A tubular collector at +300 V surrounds the scintillator of an electron detector and has to be held, insulated, in the detector's earthed flange. The flange offers a recess 26 mm in diameter and 8 mm deep from its vacuum face, with a 19 mm bore behind it; the collector tube, 22.05 mm outside and 19 mm inside, enters the recess by 6 mm and weighs 0.6 N. A 10 mm light guide with a 14 mm ferrule and two thin leads pass through the middle, everything is in vacuum, and with two detectors in each of 80 microscopes a year we need 160 holders.

With only 0.6 N to carry, the holder needs no screws: a stepped ring is pressed into the flange, and the tube is pressed into the ring. PEEK insulates, gives off little gas in vacuum and is elastic enough for press fits. The ring is turned, bored and parted from rod.

It is 26.05 mm outside and 8 mm long, so it grips the recess with 0.05 mm of interference and fills it. Once in the flange, the ring closes in by about as much, so its 22 mm bore shrinks to about 21.95 mm and grips the 22.05 mm tube with 0.1 mm. Between flange and tube the 2 mm wall is then squeezed by at most 0.05 mm, or 2.5%; PEEK yields at about 5%, so it stays springy and holds.

This bore is 6 mm deep and ends at a ledge 2 mm thick. The ledge stops the tube at its right depth and keeps its end 2 mm from the flange. The wall round the tube is also 2 mm, so the insulation is equal both ways: 300 V over 2 mm is 150 V/mm.

Through the ledge the hole is 19 mm, in line with tube and flange, so the ferrule and leads pass without a step. The outer rims have 0.3 mm chamfers to start the press fit.

The part in build123d (millimetres):

```python
"""Collector bush."""

from functools import cache
from math import hypot
from build123d import *

CUT = Mode.SUBTRACT
HERE = Location()


def out(at, z):
    return at * Pos(0, 0, z)


NUT_PRESS = 0.05
SLEEVE_D = 22
SLEEVE_BORE = 19
SLEEVE_GRIP, BUSH_D, BUSH_L = 6, 26, 8  # the collector stands in an insulating bush, at +300 V


def boss(d, z0, z1, *places, mode=Mode.ADD):
    with Locations(*[out(at, (z0 + z1) / 2) for at in places or [HERE]]):
        Cylinder(d / 2, abs(z1 - z0), mode=mode)


def bore(d, z0, z1, *places):
    boss(d, z0, z1, *places, mode=CUT)


def outline(points, plane=Plane.XY):
    """A sketch through (u, v) or (u, v, corner radius)."""
    with BuildSketch(plane) as sketch:
        with BuildLine():
            Polyline(*[p[:2] for p in points], close=True)
        make_face()
        for r in sorted({p[2] for p in points if len(p) > 2}):
            fillet([v for v in sketch.vertices() if any(p[2:] == (r,) and hypot(v.X - p[0], v.Y - p[1]) < 1e-4 for p in points)], r)
    return sketch.sketch


def revolved(points, at=HERE, mode=Mode.ADD):
    """A profile of (radius, z) turned about z."""
    with Locations(at):
        add(Solid.revolve(outline(points, Plane.XZ).face(), 360, Axis.Z), mode=mode)


def stepped(z0, *steps, hole=0, edge=0, at=HERE):
    """A turned shape from z0 through steps of (diameter, up to z), with both ends chamfered by edge."""
    points, z = [], z0
    for d, to in steps:
        points, z = points + [(d / 2, z), (d / 2, to)], to
    if edge:
        (r0, _), (r1, _) = points[0], points[-1]
        points = [(r0 - edge, z0), (r0, z0 + edge), *points[1:-1], (r1, z - edge), (r1 - edge, z)]
    revolved([(hole / 2, z0), *points, (hole / 2, z)], at)


@cache
def make_collector_bush():
    with BuildPart() as bush:
        stepped(0, (BUSH_D + NUT_PRESS, BUSH_L), hole=SLEEVE_BORE, edge=0.3)
        bore(SLEEVE_D, 0, SLEEVE_GRIP)
    return bush.part


result = make_collector_bush()
```
